The gear cover of an outdoor track drive needs a seal against rain, mud and the gears' own grease.

The seal lies in a rebate 1.0 mm deep in the cover, which closes metal to metal on a flat plate. From the cover's centre, the rebate's outer edge is a slot shape with end centres at ±31.75 mm and a 21.6 mm radius. Its inner edge has the same centres and a 16.6 mm radius; inside that, gears turn. Eight M2.5 screws pass through the rebate: at 0 and ±31.75 mm along, each 19.1 mm to both sides, and at ±50.85 mm on the centre line.

The cover comes off for repairs, and the seal should stay with it. Yearly need: 200.

The small screws can't squeeze a hard gasket evenly, so this one is closed-cell nitrile sponge, which stands grease. A self-adhesive back keeps it in the cover.

At 1.5 mm thick in a 1.0 mm rebate it is squeezed by a third, however tight the screws are. It is a closed loop, 21.5 mm in radius outside and 16.7 mm inside, so it clears both edges of the rebate by 0.1 mm and doesn't start out in the gears' room.

The band is 4.8 mm wide. The screw holes are 2.7 mm and lie in its middle, which leaves 1.05 mm of sponge on each side of every screw. Water-jet cutting from sheet needs no die, which suits 200 a year. A laser is ruled out: nitrile sponge is commonly blended with PVC, which gives off toxic hydrogen chloride when it burns.

CAD program (build123d, mm):

```python
"""Cover gasket; x = 0 is the middle of the track drive, and the cover's centre lies at x = 112.7."""

from build123d import *

LENGTH = 384.2
END_D = 95.3  # over the cleats, round each wheel
CENTRES = LENGTH - END_D
DRIVE_X = CENTRES / 2
GASKET_T = 1.5  # closed-cell sponge
GASKET_LAND = 0.6  # rim outside a rebate, which seats metal on metal
GASKET_INSET = GASKET_LAND + 0.1
THREADS = {2.5: (0.45, 2.05, 2.7), 3: (0.5, 2.5, 3.4), 4: (0.7, 3.3, 4.5), 5: (0.8, 4.2, 5.3), 12: (1, 11, 12.5)}
COVER_CENTRES = 63.5
COVER_X = DRIVE_X - COVER_CENTRES / 2
COVER_R = 22.2
COVER_SCREW_R = 19.1
GEAR_ROOM = (16.6, 5.7)  # radius and depth of the gears' room in the cover
COVER_GASKET_R = GEAR_ROOM[0] + 0.1  # its inner edge
THROUGH_SCREWS = [(DRIVE_X - COVER_CENTRES, side * COVER_SCREW_R) for side in (1, -1)]  # these go on into the housing
COVER_SCREWS = [(x, side * COVER_SCREW_R) for x in (COVER_X, DRIVE_X) for side in (1, -1)] + [
    (COVER_X + side * (COVER_CENTRES / 2 + COVER_SCREW_R), 0) for side in (1, -1)]


def cover_outline(r, centres=COVER_CENTRES):
    with BuildSketch() as outline:
        with Locations((DRIVE_X - centres / 2, 0)):
            SlotCenterToCenter(centres, 2 * r)
    return outline.sketch


with BuildPart() as gasket:
    extrude(cover_outline(COVER_R - GASKET_INSET), GASKET_T)
    extrude(cover_outline(COVER_GASKET_R), GASKET_T, mode=Mode.SUBTRACT)
    with Locations(*THROUGH_SCREWS, *COVER_SCREWS):
        Hole(THREADS[2.5][2] / 2)

result = gasket.part
```
